A motor shaft has to turn an encoder spindle without backlash, though the two may lie 0.1 mm out of line and their distance varies by up to 0.5 mm either way. Design the link between them.

Datum is the motor shaft's end face. The shaft is Ø11 there and ends in a tongue 3 mm thick and 5 mm long. The spindle, Ø8, begins 3 mm further on with an equal tongue, turned 90° to the first. Both tongues have tapered tips: over the last 1.7 mm they narrow at 30° a side to 1 mm.

Free room is Ø25, from 9 mm before the datum to 9 mm behind it. The link is put on the shaft first, and the encoder is then pushed on blind. It carries only the friction of two small bearings and the inertia of the spindle with its small glass disc, at up to 4,000 rpm and about 110 °C. We need 5,000 a year.

Two crossed tongues call for an Oldham slider: each slot slides along its tongue and absorbs the offset. At 110 °C acetal would soften and creep, so I use PPSU.

The body is Ø12 and 14 mm long overall. Its slots are 5 mm deep, with a 2 mm web between them. The tongues stand 3 mm apart, which leaves 0.5 mm at each end for the length tolerance.

To run without backlash the slots are 2.96 mm wide, a light grip on the 3 mm tongues. A moulded slot needs draft and would grip only at its floor, so the slider is moulded and its slots are then milled parallel. Their mouths open to 4 mm.

Until the encoder is on, the slider could slip sideways along the shaft's tongue. A short skirt, Ø14.5 outside and Ø11.6 inside, surrounds the shaft and keeps it within about 0.3 mm of centre. That is more than the 0.1 mm offset, so the skirt never rubs in service.

The part in CadQuery (millimetres):

```python
"""Coupling slider. Z runs toward the encoder; z = 0 is the skirt's open end, 6.5 mm before the motor shaft's end face."""

from math import radians, tan
import cadquery as cq

DRAFT = 1
LEAD_IN = 0.5
STUB_D = 11
TONGUE_W = 3
TONGUE_H = 5
TONGUE_SLOPE = 30
SLIDER_D = 12
SLIDER_WEB = 2
SLIDER_SLOT = TONGUE_W - 0.04  # slides on the tongues without backlash
SLIDER_SKIRT, SLIDER_FLOAT, SKIRT_D, SKIRT_L = 2, 0.3, 14.5, 3.5  # a skirt round the shaft's stub keeps the slider near the axis
SLIDER_L = SLIDER_SKIRT + 2 * TONGUE_H + SLIDER_WEB


def section(*points):
    """A half section (radius, z), to be revolved."""
    return cq.Workplane("XZ").polyline(points).close()


def slot_lead(width):
    """How deep the lead-in of a slider's slot of this width runs."""
    return (TONGUE_W / 2 + LEAD_IN - width / 2) / tan(radians(TONGUE_SLOPE))


width = SLIDER_SLOT
depth = TONGUE_H

lean, mouth, skirt = tan(radians(DRAFT)), TONGUE_W / 2 + LEAD_IN, STUB_D / 2 + SLIDER_FLOAT
slider = section(
    (0, SLIDER_SKIRT),
    (skirt, SLIDER_SKIRT),
    (skirt, LEAD_IN),
    (skirt + LEAD_IN, 0),
    (SKIRT_D / 2 - SKIRT_L * lean, 0),
    (SKIRT_D / 2, SKIRT_L),
    (SLIDER_D / 2, SKIRT_L),
    (SLIDER_D / 2 - (SLIDER_L - SKIRT_L) * lean, SLIDER_L),
    (0, SLIDER_L),
).revolve(360, (0, 0, 0), (0, 1, 0))

for plane, z, way in (("XZ", SLIDER_SKIRT, 1), ("YZ", SLIDER_L, -1)):
    side = [(mouth, z - way * SLIDER_SKIRT), (mouth, z), (width / 2, z + way * slot_lead(width)), (width / 2, z + way * depth)]
    slot = (
        cq.Workplane(plane)
        .polyline(side + [(-x, y) for x, y in side[::-1]])
        .close()
        .extrude(SLIDER_D, both=True)
    )
    slider = slider.cut(slot)

result = slider
```
